A mobile robot's driven wheel and front caster share a rocker, and this piece anchors the inner end of the rocker's pivot screw to the welded steel chassis. The screw has a 20 mm shoulder and an M16 thread 22 mm long. Its axis lies 25 mm above the base plate and 28 mm ahead of a cross member's front face. The piece stands against the outer face of an 8 mm rib, which has an 18 mm clearance hole on the axis. The rocker's bearing flange begins 15.25 mm out from that face, and a lug 124.5 mm out holds the screw's other end in line. Hard braking puts 3 kN on the screw, of which about 1 kN arrives here. We need 600 a year.

The screw's shoulder needs a square face to pull up against, and its thread needs depth. The rib alone gives 8 mm, so I add a 15 mm block of S355, which leaves the rocker 0.25 mm of play at this end. It is laser-cut from plate and welded to base and rib.

It measures 46 x 45 mm. Its rear edge meets the cross member, and the axis lies 18 mm from the front edge and 20 mm below the top, so at least 10 mm of steel surrounds the thread. The rounded front corner follows the hole. At 1 kN the pressure is only 1,000 / (16 x 15) = 4 MPa, so the thread and the welds set the size.

Welding would pull a finished hole out of line with the lug. The M16 is therefore drilled and tapped afterwards, in line with it.

The part in CadQuery (millimetres):

```python
"""Pivot boss, drawn from the side: x runs rearward from the wheel's axle, y up from the floor, z through the thickness."""

import cadquery as cq

FLOOR_GAP = 23
BASE_T = 6
RIB_T = 8
CROSS_Y = (-172, 164)
CROSS_TOP = 64
PIVOT_Y = -204
PIVOT_Z = 54
PIVOT_THREAD = (16, 22)
BOSS_T = 15
LUG_R = 18
BASE_TOP = FLOOR_GAP + BASE_T

t = BOSS_T
hole = PIVOT_THREAD[0]

front, rear, top = PIVOT_Y - LUG_R, CROSS_Y[0] - RIB_T / 2, PIVOT_Z + LUG_R + 2
result = (
    cq.Workplane("XY", origin=(front, BASE_TOP, 0))
    .box(rear - front, top - BASE_TOP, t, centered=False)
    .edges("|Z and >X and >Y")
    .fillet(top - CROSS_TOP)
    .edges("|Z and <X and >Y")
    .fillet(LUG_R)
    .faces(">Z")
    .workplane(origin=(PIVOT_Y, PIVOT_Z, t))
    .hole(hole)
)
```
